Job: to rest a machine's outer shell on two posts, and to carry a removable deck that lies flush in the shell's top. Measure x left from the centre line, y from the rear wall, z from the common underside of shell top and deck.

- Posts: tops at z = −5, with M5 threads at x = 217, y = 96 and 504.
- Shell top: flat from y = 31 to 537; its opening ends at x = 229.5, y = 53.5 and y = 514.5.
- Deck: outer edge at x = 228.5, inner edge at x = 197.5. The ledge must not show inside it.
- Hood: two M4 screws come down through the deck at x = 212, y = 150 and 265, and must be held here.
- Side wall: no nearer than x = 235.
- Load: about 80 N of covers.
- 30 a year, indoors, with occasional splashes.

Five millimetres lie between post and deck, so the ledge is a flat strip of 5 mm aluminium, laser cut. 5052 can be welded under the shell top and coated with it.

The strip is 26 mm wide, from x = 206 to 232. That puts 22.5 mm under the deck and 2.5 mm under the shell's side edge. At its ends it runs 9 mm under the rear of the shell top and 13 mm under the front, where the longer welds can go. By itself the strip would sag between posts 408 mm apart, so it relies on the shell for stiffness.

The post screws are countersunk, which lets the deck lie flat over them. The hood's screws get M4 threads right through: 5 mm gives seven turns, and no nut has to be held from below.

The model, in CadQuery:

```python
"""Left ledge. Welded under the top: it stands on two posts and carries the deck.
Here left is negative x, and the common underside of shell top and deck lies at z = 300."""

import cadquery as cq

CLEAR = {2.5: 2.9, 3: 3.4, 4: 4.5, 5: 5.5, 6: 6.6, 8: 9}
SUNK_HEAD = {3: (6.72, 2), 4: (8.96, 2.5), 5: (11.2, 3)}  # ISO 10642: head, key
WALL = 3
DECK_Z = 303
DECK_Y0 = 54.5
DECK_Y1 = 513.5
LEDGE_X0, LEDGE_X1, LEDGE_T = 206, 232, 5
LEDGE_Z = DECK_Z - WALL - LEDGE_T
HOOD_W = 440
SIDE_T = 12
INNER_X = HOOD_W / 2 - SIDE_T
SIDE_SCREW_X, SIDE_SCREW_Y = INNER_X + 4, (150, 265)
POST_X = 211
POST_T = 12
POST_Y = (100, 500)

POST_SCREWS = [(-(POST_X + POST_T / 2), y) for y in (POST_Y[0] - 4, POST_Y[1] + 4)]
SIDE_SCREWS = [(-SIDE_SCREW_X, y) for y in SIDE_SCREW_Y]

ledge = (
    cq.Workplane("XY", origin=(0, 0, LEDGE_Z))
    .moveTo(-(LEDGE_X0 + LEDGE_X1) / 2, (DECK_Y0 - 10 + DECK_Y1 + 14) / 2)
    .rect(LEDGE_X1 - LEDGE_X0, DECK_Y1 + 14 - (DECK_Y0 - 10))
    .extrude(LEDGE_T)
    .copyWorkplane(cq.Workplane("XY", origin=(0, 0, LEDGE_Z + LEDGE_T)))
    .pushPoints(POST_SCREWS)
    .cskHole(CLEAR[5], SUNK_HEAD[5][0], 90)
    .pushPoints(SIDE_SCREWS)
    .hole(4)
)

result = ledge
```
